Each corner of a robot's painted shell carries a light strip that must be seen from the front and from the side.

- Shell: 2 mm sheet, outer corner radius 70 mm. Datum: the corner's centre.
- Opening: a slot 20.4 mm high. It starts 32 mm before the corner on the end face, goes round the corner and stops where the side face begins.
- Light source: a flexible LED tape, 12 mm high and 2.5 mm thick, stuck on behind.
- The part is put in from inside the shell and must not fall or be pushed out through the slot.
- It should spread the light evenly and keep drips out.
- Left and right corners are mirrored.
- 80 a year.

Seen from above, the whole lens is one flat outline. So I cut it by laser from clear acrylic plate milled to 20 mm, and the plate's thickness becomes the lens's height. That avoids bending acrylic and needs no mould. Turned over, the same piece fits the mirrored corner.

Plate sold as 20 mm won't do: cast acrylic of that size may be 2.4 mm thicker or thinner, and the slot leaves only 0.4 mm. So I take 25 mm plate, which is at least 22.1 mm thick, and have it milled down to 20 ±0.1 mm before it is cut.

A rib fills the slot and stands 1 mm proud of the paint, so the light shows from the side. Behind it runs a band 6 mm thick that goes on 10 mm past each end of the slot. These ears stop the lens from coming out and give the adhesive a face on the sheet.

The lens enters diagonally from inside the corner. The rib's ends are therefore cut at 45°; square ends would catch on the slot. The band's smooth inner curve takes the LED tape. The light goes in and out through cut faces, which the laser leaves clear, so the LEDs would show as points. The rib's outer face must be blasted matt after cutting; this frosting and the lens's depth of 9 mm then spread the light, provided the LEDs sit close together. In acrylic their light fans out by 42° at most, which over 9 mm is 8 mm to either side. So I ask the tape's designer for 120 LEDs a metre, one every 8.3 mm; with 60 a metre, dark gaps would show between them.

Cut from one plate, the band is no higher than the rib, so a gap of 0.2 mm above and below would lead drips straight inside. Once the lens is in, a 3 mm bead of neutral-cure silicone therefore goes all round the band where it meets the sheet. It mustn't be much wider: the robot's side frame stands 5 mm from the ear on the side face.

The model, in CadQuery:

```python
"""Light lens. Frosted acrylic: a rib fills the shell's slot, and two ears lie behind the sheet.
A 3 mm bead of silicone round the band, laid once the lens is in, keeps drips out."""

import math

import cadquery as cq

BODY_W, BODY_L, CORNER = 600, 920, 70
SKIN = 2
INNER_CORNER = CORNER - SKIN
CORNER_AT = (BODY_W / 2 - CORNER, CORNER - BODY_L / 2)
LIGHT_X = 198
LIGHT_H = 20  # 25 mm plate, milled to 20 ±0.1 before it is cut
LIGHT_PROUD = 1
LIGHT_BACK = 6
LIGHT_EAR = 10

start, rise = LIGHT_X - CORNER_AT[0] + 0.3, SKIN + LIGHT_PROUD
ear_x = LIGHT_X - CORNER_AT[0] - LIGHT_EAR
outer = CORNER + LIGHT_PROUD
back = INNER_CORNER - LIGHT_BACK

# The rib's upper end slopes at 45 degrees from (INNER_CORNER, -0.3) out to the round face
slope = INNER_CORNER - 0.3
tip_x = (slope + math.sqrt(2 * outer**2 - slope**2)) / 2
tip = (tip_x, slope - tip_x)

# Drawn about the corner's centre
lens = (
    cq.Workplane("XY")
    .moveTo(ear_x, -INNER_CORNER)
    .lineTo(start, -INNER_CORNER)
    .lineTo(start + rise, -outer)
    .lineTo(0, -outer)
    .tangentArcPoint(tip, relative=False)
    .lineTo(INNER_CORNER, -0.3)
    .lineTo(INNER_CORNER, LIGHT_EAR)
    .lineTo(back, LIGHT_EAR)
    .lineTo(back, 0)
    .tangentArcPoint((0, -back), relative=False)
    .lineTo(ear_x, -back)
    .close()
    .extrude(LIGHT_H / 2, both=True)
)

result = lens
```
